Inside a small cable plug, a slide turns a pull on the handle into the lift of a catch. Datum, in mm: x backward from the stop face, z up from the underside.

- Travel 3, then a firm stop that bears 50 N; it also needs a stop at home.
- Housing: sliding floor z 0.9; groove 3.15 wide, z −0.35, starting at x 0.9; benches beside it from x 3.3; rear face x 10; board ends at x −16.
- Catch: x −6.3 to −2.3, its foot at most 3.8 wide, on the floor. Followers outside the foot slope 22 degrees, from z 2.45 at x −3.7 upward to the front. Lift 0.9 to 1.1 after 0.5 idle.
- Guides beside the catch: 7.6 apart.
- Return spring: 2.4 inside, 6.8 long at rest, axis z 2.5, against a post at x −7.5, 3.4 wide.
- Ferrule above: lowest point z 2.94, x 4.2 to 8.6.
- Signal pairs: down to z 3.25 at x −15.
- A soft handle is moulded on behind x 11.3.
- 400,000 a year, moulds without side cores.

A frame round the catch lifts it evenly on both sides. Glass-filled polyamide is stiff enough for the ramps and moulds in one straight pull, parted mainly on the sliding face.

Each rail is about 1.55 mm wide and carries a 22 degree ramp. After 0.5 mm idle the other 2.5 mm lifts the catch by 1.01 mm. Ahead of the ramps the rails drop to z = 2.9, under the signal pairs.

The rear bar ends at x = 0.3 and meets the benches after 3 mm. A keel in the groove stops the slide at home. Between bar and keel the stem has about 4.4 mm², so 50 N gives 11 MPa. A fin stiffens it and stays 0.2 mm below the ferrule.

The return spring sits on an arbor that stands out 3.3 mm and ends 0.5 mm short of the post at full pull. The tail is 8 mm wide, with two slots that the handle's material fills, so the joint doesn't rest on the bond alone.

CAD program (CadQuery, mm):

```python
"""Release."""

import math
import cadquery as cq

DRAFT = 1
EDGE_R = 0.4
PLAY = 0.1
SLIDE = 0.2
BLOCK_L = 10
BLOCK_W = 14
FLOOR_Z = 0.9
BENCH_X = 3.3
STROKE, RAMP_GAP, RAMP_ANGLE = 3, 0.5, 22  # the gap lets the latch seat fully at rest
RAMP_SLOPE = math.tan(math.radians(RAMP_ANGLE))
LATCH_X = -4.3
LATCH_L = 4
FOLLOWER_X = -3.7
FOLLOWER_Z = 2.45
RELEASE_X, RELEASE_W, FORK_W, RAIL_Z, RAMP_TOP, RAMP_LAND = -15.7, 7.2, 4, 2.2, 3.8, 1
FRONT_RAIL_Z = 2.9  # the pairs cross the rails ahead of the ramps
BAR_X0, BAR_X1 = LATCH_X + LATCH_L / 2 + SLIDE, BENCH_X - STROKE  # its bar stops on the benches
STEM_W, STEM_LOW, KEEL_X, FIN_W = 2.9, -0.2, 0.9, 1.2  # its keel stops on the groove's end
TAIL_X, TAIL_W, TAIL_T, KEY_X, KEY_Y, KEY_L, KEY_W = 14.3, 8, 1.3, 12.8, 1.8, 1.3, 2  # slots that key the tab
RETURN_D = 3
RETURN_X = -14.3
RETURN_Z = 2.5
ARBOR_D = 2.2
ARBOR_L = 3.4
ROOT_X = 11.3
CABLE_Z = 5.6
FERRULE_AF = 4.6
CORNER = FERRULE_AF / math.sqrt(3)  # from the ferrule's axis to the corners of its hexagon


def prism(x0, x1, width, z0, z1):
    """A box that narrows by the draft from z0 to z1."""
    plane = cq.Plane(origin=((x0 + x1) / 2, 0, z0), xDir=(1, 0, 0), normal=(0, 0, z1 - z0))
    return cq.Workplane(plane).rect(x1 - x0, width).extrude(abs(z1 - z0), taper=DRAFT)


def across(points):
    """A side outline (x, z) carried right across the piece."""
    return cq.Workplane("XZ").polyline(points).close().extrude(BLOCK_W, both=True)


foot, crest = [FOLLOWER_X - RAMP_GAP - (z - FOLLOWER_Z) / RAMP_SLOPE for z in (RAIL_Z, RAMP_TOP)]

# A frame round the latch, with a ramp on each rail; its front bar carries the return spring on an arbor
arbor = cq.Workplane(
    obj=cq.Solid.makeCone(
        ARBOR_D / 2,
        ARBOR_D / 2 - SLIDE,
        ARBOR_L,
        pnt=cq.Vector(RETURN_X - PLAY, 0, RETURN_Z),
        dir=cq.Vector(1, 0, 0),
    )
)
release = (
    prism(RELEASE_X, BAR_X1, RELEASE_W, FLOOR_Z, RAMP_TOP)
    .cut(across([(crest, RAMP_TOP), (foot, RAIL_Z), (BAR_X1, RAIL_Z), (BAR_X1, RAMP_TOP)]))
    .cut(
        across(
            [
                (RELEASE_X, RAMP_TOP),
                (RELEASE_X, FRONT_RAIL_Z),
                (crest - 2 * RAMP_LAND, FRONT_RAIL_Z),
                (crest - RAMP_LAND, RAMP_TOP),
            ]
        )
    )
    .union(prism(RELEASE_X, RETURN_X + 1, RETURN_D, FLOOR_Z, RAMP_TOP))
    .cut(prism(RETURN_X, BAR_X0, FORK_W + PLAY, RAMP_TOP, FLOOR_Z - 1))
    .union(arbor)
)

# The stem runs between the benches, its fin under the ferrule
release = (
    release.union(prism(BAR_X0 + 1, ROOT_X - EDGE_R, STEM_W, FLOOR_Z, RAIL_Z))
    .union(prism(BAR_X0 + 1, BLOCK_L - STROKE - SLIDE, FIN_W, FLOOR_Z, CABLE_Z - CORNER - SLIDE))
    .union(prism(KEEL_X, ROOT_X - EDGE_R, STEM_W, FLOOR_Z, STEM_LOW))
)

# The tail, which the tab is moulded round, behind a flange
for end, z in ((ROOT_X - EDGE_R, RAIL_Z), (TAIL_X, STEM_LOW), (TAIL_X, STEM_LOW + TAIL_T)):
    release = release.union(prism(BLOCK_L, end, TAIL_W, FLOOR_Z, z))
keys = (
    cq.Workplane("XY", origin=(0, 0, STEM_LOW))
    .pushPoints([(KEY_X, -KEY_Y), (KEY_X, KEY_Y)])
    .slot2D(KEY_W, KEY_L, 90)
    .extrude(TAIL_T)
)
release = release.cut(keys)

result = release
```
